Standard 30 mm round tooling clamps will hold a pneumatic slide by this part. Give them at least 50 mm to grip.

Heights are from its lower end, which seats on a flat shoulder 29 mm across. From the shoulder rises a spigot 14 mm long, threaded M27 x 1 from 2 mm up. The slide's body stands 0.5 mm beside the part and reaches 14.5 mm high, so a clamp can only go above that.

The joint is tightened to 40 N m and must not come loose on a moving robot. No tool may mark the surface that the clamps grip. A knock on the tool bends the part with up to 30 N m at the clamp; the joint below it slips before that reaches 70 N m. Annual quantity: 500. Keep it light, and protect it from rust.

Clamps are tightened on this surface many times, so I use drawn S235 tube, 30 mm outside with a 2 mm wall, zinc plated. Drawn tube already has the outside and the bore; only the ends, the thread and one hole are cut.

The length is 80 mm, which leaves 65.5 mm above the slide's body.

The M27 x 1 thread is cut 16 mm deep, 2 mm more than the spigot, so the end face seats first. The wall there is 1.5 mm. The section modulus is 912 mm³ there and about 740 mm³ at the cross hole, so even 70 N m gives only about 95 MPa.

An 8 mm cross hole at mid-length takes a bar for the 40 N m, so no wrench touches the outside. Thread locker then secures the joint. The upper end has a 0.8 mm chamfer to lead it into a clamp.

The part in build123d (millimetres):

```python
"""Arm tube. z = 0 is the lower end, which seats on the shoulder."""

from build123d import *

BREAK = 0.3
TAP_LEAD = 0.2  # countersink beyond a tapped hole's major diameter
FINE_THREAD = 27
TUBE_D, TUBE_BORE, TUBE_L, TUBE_EDGE = 30, 26, 80, 0.8  # for 30 mm tooling clamps
TUBE_THREAD_L = 16  # the tube screws onto the shoulder's spigot
TOMMY_D = 8


def section(points, plane=Plane.XY):
    """A closed outline as a sketch."""
    with BuildSketch(plane) as sketch:
        Polygon(*points, align=None)
    return sketch.sketch


outer, bore, thread = TUBE_D / 2, TUBE_BORE / 2, FINE_THREAD / 2
with BuildPart() as tube:
    revolve(section([
        (thread, TAP_LEAD), (thread + TAP_LEAD, 0), (outer - BREAK, 0), (outer, BREAK), (outer, TUBE_L - TUBE_EDGE), (outer - TUBE_EDGE, TUBE_L), (bore + BREAK, TUBE_L), (bore, TUBE_L - BREAK),
        (bore, TUBE_THREAD_L), (thread, TUBE_THREAD_L)], Plane.XZ), Axis.Z)
    with Locations(Plane.XZ.shift_origin((0, 0, TUBE_L / 2))):
        Hole(TOMMY_D / 2)

result = tube.part
```
